A child picks up a running 133 g toy robot by this handle, which must leave room for one finger above the battery. It plugs by hand into two upright sockets 24.6 mm apart, each a 3.5 mm bore, 4 mm deep, with three crush ribs that leave 3.24 mm; measured up from the sockets' mouths, the battery between them reaches 12.5 mm and its cradle, 18 mm wide, reaches 9.7 mm, while the carton allows 40 mm. The robot is used indoors, and 100,000 handles are needed a year.

The load is only 1.3 N, so the finger and the sockets set the sizes. I make the hoop as a round ABS rod, 3.4 mm thick, moulded lying flat and parted along its centre line.

Its top bar's underside is 29.3 mm above the sockets, which leaves 16.8 mm over the battery. The legs step in from 24.6 mm apart at the feet to 20 mm at the top, where 16.6 mm stays open between them. Overall it stands 32.7 mm above the sockets.

Each foot is a drafted 3.4 mm pin, 4 mm long, with a 0.3 mm lead-in. At 5 N per mm of rib and a friction of 0.3, three ribs over about 3 mm hold with some 14 N. Two feet thus hold twenty times the robot's weight and can still be pulled out by hand. A 4.6 mm collar above each pin stops it at the socket's mouth.

CAD program (CadQuery, mm):

```python
"""Hoop. Carrying hoop, drawn flat: x across the body, y up from the robot's cross shaft. The sockets' mouths are at y = 15.5."""

import math
import cadquery as cq

DRAFT, FIT_DRAFT = 1, 0.6  # degrees; both pins take FIT_DRAFT
LEAD_IN = 0.3
POST = (8, 13.5)
DECK_TOP, DECK_T = POST[1], 2
DECK_UNDER = DECK_TOP - DECK_T
HOOP_Y, HOOP_TOP_Y, HOOP_TOP, HOOP_JOG, HOOP_D, HOOP_BEND, HOOP_PIN_D = 12.3, 10, 46.5, (27, 36), 3.4, 4.5, 3.4
HOOP_SEAT = 15.5
HOOP_COLLAR_D = 4.6
HOOP_COLLAR_H = 1.4


def lean(height, angle=DRAFT):
    """How far a drafted wall leans over this height."""
    return height * math.tan(math.radians(angle))


def drafted(diameter, height, angle=DRAFT):
    """Foot radius, top radius and height of a boss with draft."""
    return diameter / 2, diameter / 2 - lean(height, angle), height


def push_pin(diameter, length):
    """Drafted pin up from z = 0, with a lead-in."""
    cone = cq.Solid.makeCone(*drafted(diameter, length, FIT_DRAFT))
    return cq.Workplane(obj=cone).faces(">Z").edges().chamfer(LEAD_IN)


collar_top = HOOP_SEAT + HOOP_COLLAR_H
corners = [(HOOP_Y, HOOP_SEAT + 0.5), (HOOP_Y, HOOP_JOG[0]), (HOOP_TOP_Y, HOOP_JOG[1]), (HOOP_TOP_Y, HOOP_TOP)]
points = corners + [(-x, y) for x, y in corners[::-1]]
path = cq.Wire.makePolygon([cq.Vector(x, y, 0) for x, y in points]).fillet(HOOP_BEND)
hoop = cq.Workplane("ZX", origin=(*corners[0], 0)).circle(HOOP_D / 2).sweep(path)

for x in (-HOOP_Y, HOOP_Y):
    collar = (
        cq.Workplane("XY", origin=(x, 0, 0))
        .polyline([
            (0, HOOP_SEAT),
            (HOOP_COLLAR_D / 2, HOOP_SEAT),
            (HOOP_COLLAR_D / 2, collar_top - 0.4),
            (HOOP_COLLAR_D / 2 - 0.4, collar_top),
            (0, collar_top),
        ])
        .close()
        .revolve(360, (0, 0, 0), (0, 1, 0))
    )
    pin = (
        push_pin(HOOP_PIN_D, HOOP_SEAT - DECK_UNDER)
        .rotate((0, 0, 0), (1, 0, 0), 90)
        .translate((x, HOOP_SEAT, 0))
    )
    hoop = hoop.union(collar).union(pin)

result = hoop
```
